The lift of a pallet wrapper runs on a closed chain over an idler sprocket at the top of its mast. The idler hangs in a fork, which is drawn up to take out slack. This part is the fork's crosspiece.

All heights are from the idler's axis:
- Two steel cheeks, 6 mm thick and 44 mm wide, hold the idler's axle. Their inner faces must be 28.4 mm apart, and this part joins them above the chain.
- The chain reaches up to 37 mm. The underside of the mast's cap is at 92 mm, and the fork must be able to rise from its first position.
- Two M8 hexagon screws, 36 mm apart, hang the fork from the cap, where their nuts are turned. The screws' heads are below this part and must clear the chain.
- The lift pulls up to 2,600 N in each run of chain, so the fork carries 5,200 N.
- 300 a year. Indoors, with chain oil about.

Each screw carries half of 5,200 N. The crosspiece is a plain block of S235, 28.4 mm across, 60 mm long and 15 mm high: 30 x 15 flat bar, sawn to length, milled to width, tapped and zinc-plated. Its width sets the distance between the cheeks, which are welded to its two long faces.

Taken as a beam over 28.4 mm with the load in the middle, it sees 37 N m. Across the two screw holes, 44 mm of width remains, so the stress is about 22 MPa. The height is there for the threads: 15 mm gives M8 twelve turns. The screws are driven up from below and their heads tightened to 25 N m. Tightening the nuts drags the screws the way that loosens them, but with lock nuts and the chain's pull that is only some 8 N m, so they stay put.

The block sits 54 to 69 mm above the idler's axis. That keeps the 5.3 mm screw heads clear of the chain and leaves 23 mm below the cap for tensioning. The holes are tapped after welding, so that heat doesn't pull them off pitch.

CAD program (FreeCAD, mm):

```python
"""Idler yoke. z = 0 is its underside, 54 mm above the idler's axis."""

import FreeCAD as App
import Part
from FreeCAD import Vector

IDLER_W = 28
YOKE_H = 15
TENSION_Y = (-18, 18)


yoke = Part.makeBox(IDLER_W + 0.4, 60, YOKE_H, Vector(-IDLER_W / 2 - 0.2, -30, 0))
for y in TENSION_Y:
    yoke = yoke.cut(Part.makeCylinder(8 / 2, YOKE_H + 1, Vector(0, y, -0.5)))

result = yoke
Part.show(result)
```
